Design the rolling element for a two-row self-aligning bearing. Each bearing takes 30, so the yearly need is 90,000.

Take the roller's own middle as datum. It runs between two hard, concave raceways, both with a 90 mm profile radius, which stand 24.86 mm apart at the middle. Total clearance there should be 0.06 mm. It sits in a brass cage pocket, a 25 mm reamed hole, which needs at least 0.2 mm of play. The pocket's flat floor is 12.7 mm from the middle on one side, and a steel rib is 12.8 mm away on the other.

At worst one roller carries 94 kN across its diameter. The shaft may lean by 0.5 degrees, and the ends mustn't dig into the raceways. Rollers in one bearing must share the load evenly. Grease lubricated, up to 100 °C.

A diameter of 24.8 mm gives both the 0.06 mm between the raceways and the 0.2 mm in the pocket. The length of 25 mm leaves 0.5 mm of end play in all.

The barrel's profile radius is 88 mm against the raceways' 90. The gap grows to about 0.017 mm at each end, which takes load off the edges. Corners of 1 mm finish the flat ends, and the shape is the same both ways round, so it can't be fitted backwards.

Ninety thousand a year justifies cold heading from 100Cr6 wire, and the rounded corners also help the die to fill. The rollers are hardened to about 60 HRC, tempered, tumbled, ground and honed. Sorting into diameter grades of 0.002 mm lets each bearing have a matched set that shares the load.

The model, in FreeCAD:

```python
"""Roller."""

import math

import FreeCAD as App
import Part
from FreeCAD import Vector

POCKET_D, POCKET_PLAY = 25, 0.2  # the cage's pocket, reamed H7, wraps the roller and keeps it when the set is swung out
ROLLER_D, ROLLER_L, BARREL_R, ROLLER_CORNER = POCKET_D - POCKET_PLAY, 25, 88, 1

# centres of the barrel arc and of the corner arcs tangent to it and to the end faces
barrel_x = ROLLER_D / 2 - BARREL_R
corner_z = ROLLER_L / 2 - ROLLER_CORNER
corner_x = barrel_x + math.sqrt((BARREL_R - ROLLER_CORNER) ** 2 - corner_z**2)

# directions from the corner centre to the barrel and to the middle of the corner arc
tangent_a = math.atan2(corner_z, corner_x - barrel_x)
middle_a = (tangent_a + math.pi / 2) / 2

tangent_x = corner_x + ROLLER_CORNER * math.cos(tangent_a)
tangent_z = corner_z + ROLLER_CORNER * math.sin(tangent_a)
middle_x = corner_x + ROLLER_CORNER * math.cos(middle_a)
middle_z = corner_z + ROLLER_CORNER * math.sin(middle_a)

top_axis = Vector(0, 0, ROLLER_L / 2)
top_end = Vector(corner_x, 0, ROLLER_L / 2)
top_tangent = Vector(tangent_x, 0, tangent_z)
bottom_tangent = Vector(tangent_x, 0, -tangent_z)
bottom_end = Vector(corner_x, 0, -ROLLER_L / 2)
bottom_axis = Vector(0, 0, -ROLLER_L / 2)

section = Part.Face(
    Part.Wire(
        [
            Part.LineSegment(top_axis, top_end).toShape(),
            Part.Arc(top_end, Vector(middle_x, 0, middle_z), top_tangent).toShape(),
            Part.Arc(top_tangent, Vector(ROLLER_D / 2, 0, 0), bottom_tangent).toShape(),
            Part.Arc(bottom_tangent, Vector(middle_x, 0, -middle_z), bottom_end).toShape(),
            Part.LineSegment(bottom_end, bottom_axis).toShape(),
            Part.LineSegment(bottom_axis, top_axis).toShape(),
        ]
    )
)

roller = section.revolve(Vector(0, 0, 0), Vector(0, 0, 1), 360)

result = roller
Part.show(result)
```
